Please design the seal between a robot's cast base and its steel connector plate. Behind the plate lie the cable ends and a circuit board, which dust and oil mist must not reach. The plate comes off for wiring, so the seal has to survive refitting.

All sizes are from the centre of the opening. The plate is 336 x 198 mm with 5 mm corner radii, and 6 mm thick. Eight M6 screws hold it, at (±161, ±45) and (±60, ±92). The opening in the casting is 302 x 166 mm with 12 mm corners, and the face around it is flat, but left as cast. Nothing moves and there is no pressure. Quantity: 150 a year.

Oil mist decides the rubber: NBR stands it. Both faces are flat, so a ring cut from 2 mm sheet does the job and takes up the casting's rough skin. The screws press it to about 1.6 mm, a squeeze of 20%.

The outside follows the plate, 336 x 198 mm with 5 mm corners, so its fit can be seen from outside. The window is 306 x 172 mm, which keeps the rubber's edge 2 to 3 mm back from the casting's opening, where it can't hang into the box.

That leaves a band 15 mm wide at the sides and 13 mm at top and bottom. The eight 6.6 mm holes lie within it, with at least 2.7 mm of rubber on the inner side. The screws therefore hold the gasket in place, and no leak path runs through their holes into the box.

Laser cutting from sheet needs no die, which suits 150 a year.

The part in CadQuery (millimetres):

```python
"""Gasket."""

import cadquery as cq

CLEAR = {3: 3.4, 4: 4.5, 5: 5.5, 6: 6.6, 8: 9, 10: 11, 12: 13.5, 16: 17.5, 20: 22, 24: 26}


def corners(x, y):
    return [(x, y), (-x, y), (-x, -y), (x, -y)]


PANEL_SIZE = (336, 198)
GASKET_THICK = 2
PANEL_SPOTS = [*corners(161, 45), *corners(60, 92)]


def panel_blank():
    return (
        cq.Workplane("XY")
        .rect(*PANEL_SIZE)
        .extrude(GASKET_THICK)
        .edges("|Z")
        .fillet(5)
        .cut(
            cq.Workplane("XY")
            .pushPoints(PANEL_SPOTS)
            .circle(CLEAR[6] / 2)
            .extrude(GASKET_THICK)
        )
    )


def make_gasket():
    opening = (
        cq.Workplane("XY")
        .rect(PANEL_SIZE[0] - 30, PANEL_SIZE[1] - 26)
        .extrude(GASKET_THICK)
        .edges("|Z")
        .fillet(12)
    )
    return panel_blank().cut(opening)


result = make_gasket()
```
